Dishes must not slide on a delivery robot's trays when it brakes at 1.2 m/s² down a 5 degree ramp. Design the surface they stand on.

Datum: the middle of the tray's flat top. The tray is 420 mm wide and 515 mm long, with 50 mm corners; its front and back edges fall away by 8 mm toward the corners. The front edge has a notch 20 mm deep, 150 mm wide at its mouth and 110 at its floor. Steel sides stand beside the tray, with screw heads that reach in to 208 mm from the middle. Four sunk screws in the tray's top should be hidden.

Each tray carries up to 10 kg, hot plates included. Staff take the part off without tools and put it in the dishwasher. The tray's free height is limited, so keep it thin. 12,000 a year.

Braking down the ramp asks a friction of (1.2 + 0.85) / 9.81 = 0.21. Silicone rubber grips well above that, and it stands hot plates and the dishwasher. Its grip on the tray also means that it can lie loose, so it lifts off by hand and covers the sunk screws.

I make it 1.5 mm thick with ribs 1 mm high, 2.5 mm in all, which costs little height. The 41 ribs run from front to back at a pitch of 10 mm. They are 4 mm wide on top with sides at 45 degrees, so a thin spill lies below the dish and the grooves brush clean.

The outline follows the tray 3.5 mm inside its edge, notch included. That gives 413 x 508 mm and keeps it about 1.5 mm clear of the screw heads at the sides. The flat back and open grooves suit a simple compression mould.

CAD program (CadQuery, mm):

```python
"""Mat."""

import math
import cadquery as cq

BASE_BOW = 1400
TRAY_W = 426
TRAY_D = 515
TRAY_R = 50
TRAY_NOTCH, TRAY_NOTCH_FLOOR, TRAY_NOTCH_DEEP = 150, 110, 20
TRAY_SWEEP = 8  # the front and back edges fall away toward the corners
TRAY_FLOOR = TRAY_W - 6  # the moulded floor has 1 of play to each of its steel sides
MAT_T, MAT_RIB, MAT_RIB_W, MAT_PITCH, MAT_RIBS, MAT_INSET = 1.5, 1, 5, 10, 41, 3.5


def rounded(corners, inset=0):
    """A closed outline through anticlockwise corners (u, v, radius), moved in by inset."""
    count = len(corners)
    points = [cq.Vector(c[0], c[1]) for c in corners]
    turns = []
    for k, point in enumerate(points):
        a, b = (point - points[k - 1]).normalized(), (points[(k + 1) % count] - point).normalized()
        bend = a.cross(b).z
        tip = point + (b - a) * (inset / bend)
        radius = max(corners[k][2] - math.copysign(inset, bend), 0.5)
        half = math.acos(a.dot(b)) / 2
        turns.append((tip - a * (radius * math.tan(half)), tip + (b - a).normalized() * (radius * (1 / math.cos(half) - 1)), tip + b * (radius * math.tan(half))))
    outline = cq.Workplane("XY").moveTo(turns[-1][2].x, turns[-1][2].y)
    for start, middle, end in turns:
        outline = outline.lineTo(start.x, start.y).threePointArc((middle.x, middle.y), (end.x, end.y))
    return outline.close()


def tray_corners():
    w, d, deep = TRAY_FLOOR / 2, TRAY_D / 2, TRAY_NOTCH_DEEP
    notch = [(-TRAY_NOTCH / 2, -d, 14), (-TRAY_NOTCH_FLOOR / 2, deep - d, 14), (TRAY_NOTCH_FLOOR / 2, deep - d, 14), (TRAY_NOTCH / 2, -d, 14)]
    back = [(w, d - TRAY_SWEEP, TRAY_R), (TRAY_NOTCH / 2, d, BASE_BOW), (-TRAY_NOTCH / 2, d, BASE_BOW), (-w, d - TRAY_SWEEP, TRAY_R)]
    return [(-w, TRAY_SWEEP - d, TRAY_R), *notch, (w, TRAY_SWEEP - d, TRAY_R), *back]


# the ribbed section, from the left end over the ribs to the right end
foot, crest = (MAT_RIB_W + MAT_RIB) / 2, (MAT_RIB_W - MAT_RIB) / 2
section = [(-TRAY_W / 2, 0), (-TRAY_W / 2, MAT_T)]
for i in range(MAT_RIBS):
    x = (i - (MAT_RIBS - 1) / 2) * MAT_PITCH
    section += [(x - foot, MAT_T), (x - crest, MAT_T + MAT_RIB), (x + crest, MAT_T + MAT_RIB), (x + foot, MAT_T)]
section += [(TRAY_W / 2, MAT_T), (TRAY_W / 2, 0)]

mat = (
    cq.Workplane("XZ")
    .polyline(section)
    .close()
    .extrude(TRAY_D / 2, both=True)
    .intersect(rounded(tray_corners(), MAT_INSET).extrude(MAT_T + MAT_RIB))
)

result = mat
```
